Design the cap that covers a small torsion spring and bears the pivot of a slide clamp. Datum: the top of the holder plate, at the pivot's axis; angles from x.

The plate has a 17.8 mm hole on the axis and two M2 threads at 12 mm radius, at 5 and 85 degrees. In the hole swings the clamp's arm, a 17.2 mm disc, 0.03 mm below the datum; the cap must keep it level. The pivot is 2.97 mm in diameter, and its head rests 5.5 mm above the datum.

The spring surrounds the axis: 5.3 mm inside, 6.7 mm outside, up to 4 mm high. Its upper leg, at 3.6 mm height, pushes outward at (5.2, 1.4) with 10 N. A 2 mm dowel in the arm swings at 6.05 mm radius, from -110 to -77 degrees, up to 3 mm high.

It is in sight, touched and wiped with ethanol. Yearly need: 2,000.

One small piece must be cover, bearing and spring anchor, with bosses inside that would be slow to mill. Zinc die-casting forms them all; only the pivot's bore is reamed and the screw holes drilled. Chrome protects it against wiping.

The cup is 17.5 mm in diameter, so its 1.35 mm rim hangs over the plate's hole and bears on the arm's disc. Inside, a 14.8 mm hollow, 4.2 mm deep, clears the coils and the dowel and leaves a 1.3 mm roof.

The pivot runs in a central boss over the full 5.5 mm; such a length resists tilting better than the roof alone. The boss is 4.7 mm at its free end and fits inside the coils. A short post, joined to the wall, takes the spring's leg close to the roof, where 10 N hardly bends it.

Two ears, 2 mm thick, carry the screws. The top edge is rounded by 1.8 mm for the fingers.

The model, in CadQuery:

```python
"""Holder cap."""

from math import cos, radians, sin
import cadquery as cq

CLEAR = {2: 2.4, 2.5: 2.9, 3: 3.4, 4: 4.5}
CAP_D = 17.5
CAP_H = 5.5
CAP_ROOM = 4.2
PIVOT_D = 3
CAP_EARS = (5, 85)
EAR_T = 2
COIL_R = 3
COIL_WIRE = 0.7
COIL_LEG = 5.5
COIL_ANGLE = -36


def polar(r, angle):
    return (r * cos(radians(angle)), r * sin(radians(angle)))


LEG_PIN = COIL_R + COIL_WIRE / 2 + 1, COIL_LEG - 1.3

boss = cq.Workplane("XY").circle(4.7 / 2).extrude(CAP_H, taper=-2)
coil = cq.Workplane("XY").transformed(rotate=(0, 0, COIL_ANGLE), offset=(0, 0, 2.5))
pin = coil.moveTo(*LEG_PIN).circle(2 / 2).extrude(3, taper=-1)
stop = coil.moveTo(LEG_PIN[0] + 1.1, LEG_PIN[1] + 0.6).circle(2.4 / 2).extrude(3, taper=-1)
room = cq.Workplane("XY").circle(14.8 / 2).extrude(CAP_ROOM, taper=2).cut(boss).cut(pin).cut(stop)

part = cq.Workplane("XY").circle(CAP_D / 2).extrude(CAP_H, taper=2).faces(">Z").edges().fillet(1.8)
for a in CAP_EARS:
    part = part.union(cq.Workplane("XY").center(*polar(6, a)).slot2D(12 + 6.5, 6.5, a).extrude(EAR_T))

pivot = cq.Workplane("XY").circle(PIVOT_D / 2).extrude(CAP_H)
screws = cq.Workplane("XY").pushPoints([polar(12, a) for a in CAP_EARS]).circle(CLEAR[2] / 2).extrude(EAR_T)

result = part.cut(room).cut(pivot).cut(screws)
```
